- Joins one foot of a bought pillow block to the top of a thin steel frame tube. The block must be removable from above, and the tube can't take a through bolt.
- Datum: the bolt's axis, at the tube's top face.
- The tube is 16 mm square with 2 mm corner radii. At some places it runs crosswise, and its flat ends 6 mm past the bolt on the side away from the bearing. On the bearing's side a lengthwise tube of the same size butts against it there, 8 mm from the bolt, with the tops level and the weld between them dressed flush.
- The foot is 25 mm wide with a 9.5 mm hole. It is pressed sheet and needs support up to its leg, 15.5 mm from the bolt toward the bearing.
- An M8 × 20 bolt with a 16 mm washer reaches 12.4 mm below the foot and must not touch the tube.
- The foot must sit at least 4 mm above the tube, so that a sprocket on the shaft clears the frame.
- Load: 430 N upward, together with 140 N sideways along the shaft, whose axis is 22.2 mm above the foot's underside.
- 16 a year.

The bolt sets the height. It reaches 12.4 mm down, so a 14 mm block keeps its tip 1.6 mm off the tube and also gives the sprocket its clearance.

I slice the piece from 22 × 14 mm bright S235 flat. The drawn faces then set the height without milling, and the steel welds readily to the tube. The 22 mm runs from 6 mm past the bolt to 16 mm toward the bearing, just past the leg.

The underside is 12 mm wide, the tube's flat, so where the tube runs lengthwise the side welds fall over the walls and not on the thin middle. Sawing the sides at 8° widens the top to 15.9 mm, about the washer's width.

The M8 thread is tapped while the piece is loose. Its lowest 5 mm is opened to 8.5 mm, away from the welding heat. That leaves 8.6 mm engaged below a small countersink. The sideways push tips the foot over the edge of the seat, 8 mm from the bolt, and adds 140 × 22.2 / 8 = 390 N to the 430 N. The thread is ample for the 820 N they make.

The part in CadQuery (millimetres):

```python
"""Riser. Stands on z = 0 about its M8 thread, and reaches along -X toward the bearing."""

import math
import cadquery as cq

TUBE = 16
TUBE_CORNER = 2
RISER_HEIGHT = 14
RISER_FOOT = TUBE - 2 * TUBE_CORNER  # as wide as the tube's flat, so the side welds lie on its corners, over the walls
RISER_FLARE = 8  # each side leans out, to a seat as wide as the washer
RISER_LENGTH = 22  # bears the block's foot right up to the saddle's leg
RELIEF_D = 8.5  # keeps the thread out of the weld's heat
RELIEF_DEPTH = 5
EDGE_BREAK = 0.4
BOLT_D = 8
RISER_SEAT = RISER_FOOT + 2 * RISER_HEIGHT * math.tan(math.radians(RISER_FLARE))
RISER_END = RISER_FOOT / 2  # past its bolt, to the edge of the cross tube's flat

riser = (
    cq.Workplane("YZ")
    .workplane(offset=RISER_END)
    .polyline([(-RISER_FOOT / 2, 0), (RISER_FOOT / 2, 0), (RISER_SEAT / 2, RISER_HEIGHT), (-RISER_SEAT / 2, RISER_HEIGHT)])
    .close()
    .extrude(-RISER_LENGTH)
    .faces(">Z")
    .workplane(origin=(0, 0, 0))
    .cskHole(BOLT_D, BOLT_D + 2 * EDGE_BREAK, 90)
    .faces("<Z")
    .workplane(origin=(0, 0, 0))
    .hole(RELIEF_D, RELIEF_DEPTH)
)

result = riser
```
